This piece closes the underside of a steel tool cabinet and ties its base together; 2,000 are needed a year. Measured from the body's centre line, front plane and underside, it fits between side panels whose inner faces are 1,064.6 mm apart and meets a back panel 457.6 mm behind the front. Front posts fill both front corners outside a 965 mm opening and have returns reaching 16 mm back, the drawer walls stand on it at a height of 52 mm, and the lowest drawer front ends at 69 mm. Below it, two caster rails fill the height from 0 to 50.8 mm, with their inner webs 818 mm apart, and two divider walls 129.5 mm right of centre press down with 1,350 N, half of it at the front edge. The workshop is oily and sometimes wet.

The front edge is the beam here: 675 N at 129.5 mm off centre on an 818 mm span gives 124 Nm. I fold the sheet down 52 mm into a sill and back again into a 16 mm return. With an equal strip of floor, that has about 1,420 mm³ of section modulus, so 87 MPa. Without the return it would be about 170 MPa, and DC01 may yield from 140 MPa.

The return stops 3 mm short of each rail's web. The side lips turn up 16 mm and the rear lip turns down 16 mm; all three are laps for spot welds. The front corners are notched for the posts and their returns.

It is 1.2 mm DC01, laser cut and folded, since 2,000 a year doesn't pay for a die this large. It is powder coated with the welded body.

The model, in CadQuery:

```python
"""Bottom. The origin is on the centre line at the underside, midway in the body's depth; the front plane is at y = -230."""

import cadquery as cq

T = 1.2  # body
THICK = 2  # caster rails
FLANGE = 16  # returns and laps for spot welds
RELIEF = 3  # flanges end this far short of a corner
WIDTH = 1067
DEPTH = 460
POST = 51
SILL = 52
FRONT, BACK = -DEPTH / 2, DEPTH / 2 - 2 * T  # outer face of the frame, inner face of the back
INSIDE = WIDTH / 2 - T
OPENING = WIDTH / 2 - POST
CASTER_X = 462
CASTER_PLATE = (102, 114)
RAIL_IN = CASTER_PLATE[0] / 2 + THICK
RETURN_X = CASTER_X - RAIL_IN - RELIEF  # the sill's return ends short of the rails
UP = (True, True, False)


def folded(corner, y_end, z_end, half_width):
    """Sheet folded once along x, from the outer corner of the bend to the ends of its two legs."""
    y, z = corner
    y_in = y + (T if y_end > y else -T)
    z_in = z + (T if z_end > z else -T)
    return (
        cq.Workplane("YZ")
        .workplane(offset=-half_width)
        .polyline([(y, z), (y_end, z), (y_end, z_in), (y_in, z_in), (y_in, z_end), (y, z_end)])
        .close()
        .extrude(2 * half_width)
        .edges(cq.selectors.NearestToPointSelector((0, y_in, z_in)))
        .fillet(T)
        .edges(cq.selectors.NearestToPointSelector((0, y, z)))
        .fillet(2 * T)
    )


foot, lip = SILL - FLANGE, SILL + FLANGE
start, end = FRONT + FLANGE + T, BACK - RELIEF

# floor with a lip up each side
floor = (
    cq.Workplane("XY", origin=(0, (start + end) / 2, SILL - T))
    .box(2 * INSIDE, end - start, lip - SILL + T, centered=UP)
    .edges("|Y and <Z")
    .fillet(2 * T)
)
trough = (
    cq.Workplane("XY", origin=(0, (start + end) / 2, SILL))
    .box(2 * (INSIDE - T), end - start + 2, lip - SILL + 5, centered=UP)
    .edges("|Y and <Z")
    .fillet(T)
)
bottom = floor.cut(trough)

# back flange and sill
bottom = bottom.union(folded((BACK, SILL), 0, foot, INSIDE - RELIEF))
bottom = bottom.union(folded((FRONT, SILL), 0, 0, OPENING))

# return along the foot of the sill
face = FRONT + T / 2
bottom = bottom.cut(
    cq.Workplane("XY", origin=(0, face, 0)).box(2 * RETURN_X, T, 2 * T, centered=UP)
)
bottom = bottom.union(folded((FRONT, 0), FRONT + FLANGE, SILL / 2, RETURN_X))

# the slits at both ends of the return, which is shorter than its wall
bottom = bottom.cut(
    cq.Workplane("XY")
    .pushPoints([(k * (RETURN_X + T / 2), face) for k in (-1, 1)])
    .box(T, 4 * T, 3 * T, centered=UP)
)

result = bottom
```
